- Purpose: close the underside of a quadcopter's hollow arm over its wires and lamp.
- Datum: the arm's hinge axis and underside; x toward the motor, +y the side to which the arm folds, z up.
- Arm opening: 8.9 mm wide from x 6, running into a round cup of 21.6 mm bore centred at x 90.
- Inner end: it lies inside the hinge's jaw, which leaves no room for a screw head. Just outside the jaw the arm has a 1.6 mm hole, 3 mm deep, at (18, -2.6), in a boss that ends at z 1.
- Outer end: two of the motor's M2 x 5 screws come up through this space. They enter the cup's floor, whose underside is at z 5.8, near (86.8, 5.1) and (86.8, -6.1), and lean 2.5°. Heads are 4 mm across and 1.6 mm high.
- Lamp lens: its faces come through as an 11 x 5 mm oval at x 42 and a 1.3 mm slot from x 49.5 to 73.5.
- Nothing may stand below the arm's underside.
- 60,000 a year, outdoors in dry weather.

Only the motor end has room for screws, so the cover is located at one end and clamped at the other. It is a 1 mm plate in PA6-GF30, injection moulded in a two-plate mould.

- The plate follows the arm's opening with 0.12 mm a side along the beam and 0.15 mm round the cup.
- A 1.5 mm peg, 2.8 mm tall, enters the arm's hole and locates the inner end, with nothing below the arm's underside.
- Two posts, 6.4 mm across at the top, rise to the cup's floor. The motor's own screws pass through them, so the cover needs none of its own.
- Each post is hollow from below, 4.6 mm wide at the head. A 1 mm web stays between screw head and arm, and the head sits well above the underside.
- Posts and webs end on the leaning plane of the motor, so the heads bear flat.
- The oval and the slot are 0.05 mm larger all round than the lens.

The model, in FreeCAD:

```python
"""Front left cover."""

import math
import FreeCAD as App
import Part
from FreeCAD import Vector

WALL = 1.3
RIB_DRAFT = 0.6
ARM_L = 90
CANT = 2.5  # each rotor leans to the side to which its arm folds, so that its thrust adds to its drag in yaw
ARM_W = 11.5
COVER_T = 1.0
CUP_D = 24.2
CUP_H = 9.6
CUP_SEAT = 2.5
OVAL_X, OVAL, SLIT_X, SLIT_W = 42, (11, 5), (49.5, 73.5), 1.3
PEG_AT = (18, -2.6)
NOTCH_X = (6, 10.3)
CROWN_Z = 7.7
BOLT_R = 6.5


def polar(r, angle):
    return r * math.cos(math.radians(angle)), r * math.sin(math.radians(angle))


def rounds(places, d, z0, z1, draft=0.0):
    """Round bosses or holes of diameter d at z0, which narrow by the draft toward z1."""
    h, way = abs(z1 - z0), Vector(0, 0, math.copysign(1, z1 - z0))
    solids = []
    for x, y in places:
        base = Vector(x, y, z0)
        if draft:
            solids.append(Part.makeCone(d / 2, d / 2 - h * math.tan(math.radians(draft)), h, base, way))
        else:
            solids.append(Part.makeCylinder(d / 2, h, base, way))
    return solids


BASE_HOLES = [polar(BOLT_R, a) for a in (0, 120, 240)]
SLOPE_X, UNDER_FLOOR = ARM_L - CUP_D / 2, -CUP_SEAT - WALL
BOLT_HOLE, WELL_D = 2.4, 4.6  # M2, and its head

# Where a motor stands in its arm. It leans about the rim of its crown.
MOTOR_SEAT = (App.Placement(Vector(ARM_L, 0, CUP_H + CROWN_Z), App.Rotation(Vector(1, 0, 0), -CANT))
              * App.Placement(Vector(0, 0, -CROWN_Z), App.Rotation()))


def on_seat(places, z):
    """Places of the motor at its height z, in the arm's plan."""
    points = [MOTOR_SEAT.multVec(Vector(x, y, z)) for x, y in places]
    return [(p.x, p.y) for p in points]


def over_seat(z):
    """All that lies over the motor's height z, round the cup."""
    return Part.makeCylinder((CUP_D + 3) / 2, 25, MOTOR_SEAT.multVec(Vector(0, 0, z)),
                             MOTOR_SEAT.Rotation.multVec(Vector(0, 0, 1)))


def beam_plan(start, inset):
    """Plan of the beam from x = start, with its blend into the cup, drawn in by inset."""
    flare = math.atan2(9.6 - ARM_W / 2, 6.4)
    x0, x1 = start + inset, SLOPE_X + 5.5 - inset
    y0 = ARM_W / 2 - inset
    knee = SLOPE_X - 0.9 + inset * math.tan(flare / 2)
    y1 = y0 + (x1 - knee) * math.tan(flare)
    r = 6 + inset
    reach = r * math.tan(flare / 2)

    def side(s):
        a = Vector(x0, s * y0, 0)
        b = Vector(knee - reach, s * y0, 0)
        m = Vector(knee - reach + r * math.sin(flare / 2), s * (y0 + r - r * math.cos(flare / 2)), 0)
        c = Vector(knee + reach * math.cos(flare), s * (y0 + reach * math.sin(flare)), 0)
        d = Vector(x1, s * y1, 0)
        return [Part.LineSegment(a, b).toShape(), Part.Arc(b, m, c).toShape(), Part.LineSegment(c, d).toShape()]

    end = Part.LineSegment(Vector(x1, -y1, 0), Vector(x1, y1, 0)).toShape()
    back = Part.LineSegment(Vector(x0, y0, 0), Vector(x0, -y0, 0)).toShape()
    return Part.Face(Part.Wire(side(-1) + [end] + side(1)[::-1] + [back]))


def lamp_windows(grow=0.0):
    oval = Part.Ellipse(Vector(OVAL_X, 0, 0), OVAL[0] / 2 + grow, OVAL[1] / 2 + grow).toShape()
    r = SLIT_W / 2 + grow
    x0, x1 = SLIT_X[0] - grow, SLIT_X[1] + grow
    a, b = Vector(x0 + r, -r, 0), Vector(x1 - r, -r, 0)
    c, d = Vector(x1 - r, r, 0), Vector(x0 + r, r, 0)
    slit = Part.Wire([
        Part.LineSegment(a, b).toShape(),
        Part.Arc(b, Vector(x1, 0, 0), c).toShape(),
        Part.LineSegment(c, d).toShape(),
        Part.Arc(d, Vector(x0, 0, 0), a).toShape(),
    ])
    return [Part.Face(Part.Wire([oval])), Part.Face(slit)]


def arm_cover():
    """Held by two of the motor's screws. A peg locates its other end, which lies inside the jaw of the hinge."""
    floor, wells = CUP_H + UNDER_FLOOR, on_seat(BASE_HOLES[1:], UNDER_FLOOR - 3)
    under_heads = over_seat(UNDER_FLOOR - COVER_T)
    heads = [well.cut(under_heads) for well in rounds(wells, WELL_D, floor, -1, -RIB_DRAFT)]

    cover = beam_plan(NOTCH_X[0] - WALL, WALL + 0.12).extrude(Vector(0, 0, COVER_T))
    cup = Part.makeCylinder((CUP_D - 2 * WALL - 0.3) / 2, COVER_T, Vector(ARM_L, 0, 0))
    cover = cover.fuse(cup).removeSplitter()
    cover = cover.multiFuse(rounds(wells, WELL_D + 1.8, floor + 0.5, 0, -RIB_DRAFT)).removeSplitter()
    cover = cover.cut(over_seat(UNDER_FLOOR))
    for head in heads:
        cover = cover.cut(head)
    for hole in rounds(on_seat(BASE_HOLES[1:], UNDER_FLOOR), BOLT_HOLE, floor - 2, floor + 1):
        cover = cover.cut(hole)
    cover = cover.multiFuse(rounds([PEG_AT], 1.5, COVER_T, COVER_T + 2.8))
    for window in lamp_windows(0.05):
        cover = cover.cut(window.extrude(Vector(0, 0, COVER_T)))
    return cover.removeSplitter()


result = arm_cover()
Part.show(result)
```
